An electronics tray must be held to the floor sheet of a battery case by screws from outside. Two identical parts in the corner between tray and floor do this; design one.

Measure from the part's middle, the floor's inner face and the tray's underside, which is square to the floor.

- Floor, 2 mm thick: two M6 × 12 screws with 1.6 mm washers, at ±44 mm, 5 mm below the tray.
- Tray, 1.5 mm thick: two M4 × 8 screws at ±30 mm, 6 mm from the floor.

A steel plate lies 10.9 mm below the tray, and bolt heads start 33 mm from the floor. The tray weighs about 2 kg loaded and passes on a couple of 106 N when a bolt is tightened. Dry indoor use; 2,000 pieces a year.

The loads are small, and what matters is thread depth in two directions. A solid block gives both without forming or welding: flat bar of S235, sawn to length, drilled, tapped and zinc plated.

The section is 12 × 10 mm. The 10 mm height leaves 0.9 mm to the plate below and 2 mm of steel above and below the M6 thread. The 12 mm depth holds all of the M6 screw that passes washer and sheet: 12 − 1.6 − 2 = 8.4 mm. The M4 screws get 8 − 1.5 = 6.5 mm.

All four threads run through, so no tap meets a blind bottom. M4 and M6 axes are 14 mm apart along the block, which leaves 9 mm between the holes. At 100 mm long, it has 3 mm of steel outside each M6.

The model, in FreeCAD:

```python
"""Tray foot. Takes two M6 screws through the floor and two M4 screws through the tray.

The origin is the block's middle: the floor's inner face is at y = -6, the tray's underside at z = 5.
"""

import FreeCAD as App
import Part
from FreeCAD import Vector

Y, Z = Vector(0, 1, 0), Vector(0, 0, 1)
UNDER_SCREW_PITCH = 88
TRAY_FOOT, TRAY_FOOT_SCREW_PITCH = (100, 12, 10), 60


def spread(pitch, count, middle=0):
    """Evenly spaced values about a middle."""
    return [middle + (k - (count - 1) / 2) * pitch for k in range(count)]


TRAY_FOOT_HOLES = [*[(4, Vector(x, 0, TRAY_FOOT[2] / 2), -Z, TRAY_FOOT[2]) for x in spread(TRAY_FOOT_SCREW_PITCH, 2)],  # thread, mouth, way in, depth
                   *[(6, Vector(x, -TRAY_FOOT[1] / 2, 0), Y, TRAY_FOOT[1]) for x in spread(UNDER_SCREW_PITCH, 2)]]

foot = Part.makeBox(*TRAY_FOOT, Vector(*TRAY_FOOT) * -0.5)
for thread, mouth, way, depth in TRAY_FOOT_HOLES:
    foot = foot.cut(Part.makeCylinder(thread / 2, depth, mouth, way))

result = foot
Part.show(result)
```
